- Forms the long middle of a painting robot's forearm.
- Rear neighbour: a cast aluminium cone, 134 mm across at its neck. Front neighbour: an aluminium flange, 132 across. Both are bored 94 and get their ends turned to suit this part; the joint faces are 722 apart.
- A spinning shaft with fittings up to 50 across runs through the middle.
- Load at the rear joint: 350 Nm of bending at rest, from 31 kg acting 1.15 m ahead; 178 Nm of twist at peak.
- It should sag less than 0.5 mm over its length.
- Joints must be tight against solvent and leave no ledge for paint.
- 300 a year.

Welding gives tight joints without ledges, so the tube is of weldable aluminium, as its neighbours are; I take 6061-T6. Stock tube of 120 × 8 mm fits under both necks and leaves a 104 bore, ample for the shaft.

Strength is no problem. The section modulus is 73,900 mm³, so 350 Nm gives under 5 MPa. That leaves plenty for acceleration, and for the softening that welding causes beside each seam. Stiffness matters more: the front end sags by about 0.2 mm. The tube weighs 2,815 mm² × 722 mm × 2.7 g/cm³ = 5.5 kg.

It is simply sawn square to 722. The weld bevels and the spigots that centre the tube are cut on the neighbours, which are machined anyway.

The part in CadQuery (millimetres):

```python
"""Forearm tube."""

import cadquery as cq

TUBE_D, TUBE_WALL, TUBE_X = 120, 8, (468, 1190)


def tube(d, wall, length):
    return cq.Workplane("XY").circle(d / 2).circle(d / 2 - wall).extrude(length)


result = tube(TUBE_D, TUBE_WALL, TUBE_X[1] - TUBE_X[0])
```
